- Carries a full lock box in one hand; it is gripped and put down many times a day, indoors.
- It stands on the lid's flat top, which is the datum.
- Two M4 screws come up through the top, 92 mm apart, and project 6.6 mm. They are tightened from inside, so that they can't be reached when the box is locked.
- Fingers need a clear space 65 mm wide and 18 mm high.
- Nothing may stand more than 52 mm above the lid, because of the shelf where the box is kept.
- Load: 200 N upward, in the middle of the grip.
- 3,000 a year, made without press tools.

A bent round bar needs no press tool and is smooth to hold. I choose stainless 304, polished, because paint would wear off under the hand.

The bar is 7 mm. Taken as simply supported, 200 N x 92 / 4 = 4,600 N·mm, which over 33.7 mm³ gives 137 MPa, against a proof stress of about 205 MPa. The diameter also leaves 1.5 mm of wall around an M4 thread.

It stands 27 mm high, so 20 mm is free below it. Bends of 10 mm centreline radius leave 72 mm of straight grip. Each leg is straight for 13.5 mm. The hole is drilled 11 mm deep, short of the bend, and tapped for 8.5 mm, which is more than the screw needs.

CAD program (FreeCAD, mm):

```python
"""Handle."""

import math

import FreeCAD as App
import Part
from FreeCAD import Vector

BAR_D, HANDLE_SPAN, HANDLE_H, HANDLE_R = 7, 92, 27, 10
THREAD_D, TAP_DRILL, THREAD_DEPTH, DRILL_DEPTH = 4, 3.3, 8.5, 11  # M4

x, z = HANDLE_SPAN / 2, HANDLE_H - BAR_D / 2
bend = HANDLE_R * (1 - math.sqrt(0.5))
p1 = Vector(-x, 0, 0)
p2 = Vector(-x, 0, z - HANDLE_R)
p3 = Vector(-x + HANDLE_R, 0, z)
p4 = Vector(x - HANDLE_R, 0, z)
p5 = Vector(x, 0, z - HANDLE_R)
p6 = Vector(x, 0, 0)
path = Part.Wire(
    [
        Part.LineSegment(p1, p2).toShape(),
        Part.Arc(p2, Vector(-x + bend, 0, z - bend), p3).toShape(),
        Part.LineSegment(p3, p4).toShape(),
        Part.Arc(p4, Vector(x - bend, 0, z - bend), p5).toShape(),
        Part.LineSegment(p5, p6).toShape(),
    ]
)
profile = Part.Wire(Part.makeCircle(BAR_D / 2, p1))
handle = path.makePipeShell([profile], True, False)

for end in (p1, p6):
    thread = Part.makeCylinder(THREAD_D / 2, THREAD_DEPTH, end)
    drill = Part.makeCylinder(TAP_DRILL / 2, DRILL_DEPTH, end)
    handle = handle.cut(thread).cut(drill)

result = handle
Part.show(result)
```
